When a lead screw is pushed into its motor with up to 35 N, this part passes the force from the turning shaft to the inner ring of the thrust bearing, at up to 600 rpm. The shaft's journal is 5 mm across with a 0.3 mm end chamfer, and runs 1.3 mm past the bearing; the inner ring is 5.8 mm outside, the shields begin just beyond it and lie 0.2 mm below the bearing's face, and a fixed ring with a 6.8 mm bore surrounds the space. A travelling nut parks 1.5 mm in front of the bearing and mustn't be touched; the shaft is too thin-walled there for a groove or thread, and 3,000 motors a year each take one.

With no groove or thread allowed, a plain ring bonded on the journal does the job. It is turned from stainless 303 with a 5.02 mm bore, which leaves 0.02 mm for retaining compound.

The ring is 1.3 mm long, flush with the shaft's end and 0.2 mm short of the parked nut. The shaft's chamfer and the ring's own 0.1 mm edge leave 0.9 mm of bond: 35 / (π × 5 × 0.9) = 2.5 MPa, against about 15 MPa for the compound.

At 6.4 mm outside it covers the whole face of the inner ring and turns 0.2 mm clear of the fixed ring. It overlaps the shields, but they lie 0.2 mm below the face it rests on, so they don't rub.

CAD program (CadQuery, mm):

```python
"""Bearing collar."""

import cadquery as cq

BOND = 0.02  # play of a bonded round seat
RING_L = 1.3
COLLAR_D = 6.4
FRONT_BEARING = (5, 8, 2.5, 5.8, 7.2)  # MR85ZZ
RING_EDGE = 0.1
outside = COLLAR_D
bore = FRONT_BEARING[0] + BOND
length = RING_L
edge = RING_EDGE

result = (
    cq.Workplane("XY")
    .circle(outside / 2)
    .circle(bore / 2)
    .extrude(length)
    .edges("%CIRCLE")
    .chamfer(edge)
)
```
